Chips fall from a machine tool into a conveyor through a chute. This is the chute's right-hand wall, seen toward the tail.

Sizes are from the casing's centre line, its underside and the discharge end.
- Outer face 222.5 mm out; from 1,412 to 2,088 mm; upper rim at 254.
- A flat ledge at height 127 runs from the casing's side in to 171 mm. Chips must not pile up on it.
- Tapped M4 holes in the casing's upright seat: height 159, at 1,450, 1,750 and 2,050 mm. The seat's face is 224.5 mm out; shims, picked to suit, fill the 2 mm between it and the wall. The chute needs some adjustment lengthwise.
- A lifting eye's round nut, 18 mm across and 10 high, stands on the ledge at 190 mm out, 1,825 along.
- A cross wall joins at the head end, and at the tail end a plate that slopes 21° down toward the head, its upper edge at height 140.
- Hot chips and coolant strike it daily.

The wall has two jobs, to contain the chips and to throw them off the ledge. One fold does both. I cut it from 3 mm S235, 676 mm long: an upright from 141.5 to the rim at 254, and a 36 mm foot sloping inward at 21°. The foot's edge ends 0.2 mm above the ledge, so chips slide over it and few get under. About 16 mm of ledge stays bare beside the belt.

At the tail the foot is mitred to meet the sloping end plate. The mitre starts 4.5 mm from the corner line, clear of the bend, so the fold doesn't tear or pull the cut edge.

A notch of 16 mm radius in the foot passes the lifting eye's nut. Three slots of 10 × 6 mm, long way along the wall, take the M4 screws and give the adjustment; heavy washers span them. The upper tail corner is rounded to 3 mm for hands.

The part in build123d (millimetres):

```python
"""Chute side right. Wall with a sloping foot, mitred at the tail. Origin: the corner of its middle line, halfway along."""

import math
from build123d import *

WALL = 3
CORNER_R = 3  # of sheet corners that hands meet
TAIL_EYE = (190, 1825)
EYE_NOTCH_R = 16
CHUTE_Y0, CHUTE_Y1, CHUTE_H, CHUTE_T = 1410, 2090, 254, WALL
CHUTE_PLAY = 2
STRIP_L = CHUTE_Y1 - CHUTE_Y0
CHUTE_L = STRIP_L - 2 * CHUTE_PLAY
SLOPE_Z, SLOPE_L, SLOPE_ANGLE = 141.5, 36, 21  # the aprons that lead chips off the ledges
SLOPE_RUN = SLOPE_L * math.cos(math.radians(SLOPE_ANGLE))
MITRE_START = 1.5 * CHUTE_T  # the mitres begin clear of the side's bend
CHUTE_SCREW_Z = 159
CHUTE_SCREW_PITCH = 300
CHUTE_SLOT = (10, 6)


def polar(centre, radius, degrees):
    return (centre[0] + radius * math.cos(math.radians(degrees)), centre[1] + radius * math.sin(math.radians(degrees)))


def heading(a, b):
    return math.degrees(math.atan2(b[1] - a[1], b[0] - a[0]))


def wrapped(degrees):
    return (degrees + 180) % 360 - 180


def arc(radius, degrees):
    """A leg of a course is (length, turn); a positive turn goes to the left."""
    return (radius * math.radians(abs(degrees)), degrees)


def follow(start, way, legs, distance):
    """Point and heading at a distance along a course, which runs straight on beyond its ends."""
    for length, turn in legs:
        if distance <= 0:
            break
        part = min(distance, length)
        swing = turn * part / length
        chord = 2 * part / math.radians(swing) * math.sin(math.radians(swing / 2)) if swing else part
        start, way, distance = polar(start, chord, way + swing / 2), way + swing, distance - part
    return polar(start, distance, way), way


def strip(start, way, legs, t):
    """Section of a sheet whose middle follows a course."""
    with BuildSketch() as section:
        with BuildLine():
            Line(polar(start, t / 2, way + 90), polar(start, t / 2, way - 90))
            for leg in legs:
                stations = [follow(start, way, [leg], leg[0] * share) for share in (0, 0.5, 1)]
                for side in (90, -90):
                    a, m, b = (polar(point, t / 2, along + side) for point, along in stations)
                    ThreePointArc(a, m, b) if leg[1] else Line(a, b)
                start, way = stations[-1]
            Line(polar(start, t / 2, way + 90), polar(start, t / 2, way - 90))
        make_face()
    return section.sketch


def folded(points, t):
    """Section of a sheet whose middle runs through the points, bent on an inside radius of one thickness."""
    ways = [heading(a, b) for a, b in zip(points, points[1:])]
    turns = [0, *(wrapped(b - a) for a, b in zip(ways, ways[1:])), 0]
    setbacks = [1.5 * t * math.tan(math.radians(abs(turn) / 2)) for turn in turns]
    legs = []
    for k in range(len(ways)):
        legs += [(math.dist(points[k], points[k + 1]) - setbacks[k] - setbacks[k + 1], 0), arc(1.5 * t, turns[k + 1])]
    return strip(points[0], ways[0], legs[:-1], t)


def across(x=0.0):
    """The plane of (y, z) at that x."""
    return Plane.YZ.offset(x)


CUT = Mode.SUBTRACT

end = CHUTE_L / 2
with BuildPart() as part:
    extrude(Plane.XZ * folded([(0, CHUTE_H - SLOPE_Z), (0, 0), polar((0, 0), SLOPE_L, 180 + SLOPE_ANGLE)], CHUTE_T), end, both=True)
    fillet(part.edges().filter_by(Axis.X).group_by(Axis.Z)[-1].sort_by(Axis.Y)[-1], CORNER_R)
    with BuildSketch(Plane.XY.rotated((0, -SLOPE_ANGLE, 0))):
        Polygon((-MITRE_START, end), (-SLOPE_L, end), (-SLOPE_L, end - SLOPE_RUN * (1 - MITRE_START / SLOPE_L)), align=None)
        with Locations((-SLOPE_L, TAIL_EYE[1] - CHUTE_Y0 - STRIP_L / 2)):
            Circle(EYE_NOTCH_R)  # clears the eye bolt's nut
    extrude(amount=CHUTE_T, both=True, mode=CUT)
    with BuildSketch(across()), Locations((0, CHUTE_SCREW_Z - SLOPE_Z)), GridLocations(CHUTE_SCREW_PITCH, 0, 3, 1):
        SlotOverall(*CHUTE_SLOT)  # under the washers
    extrude(amount=CHUTE_T, both=True, mode=CUT)

result = part.part
```
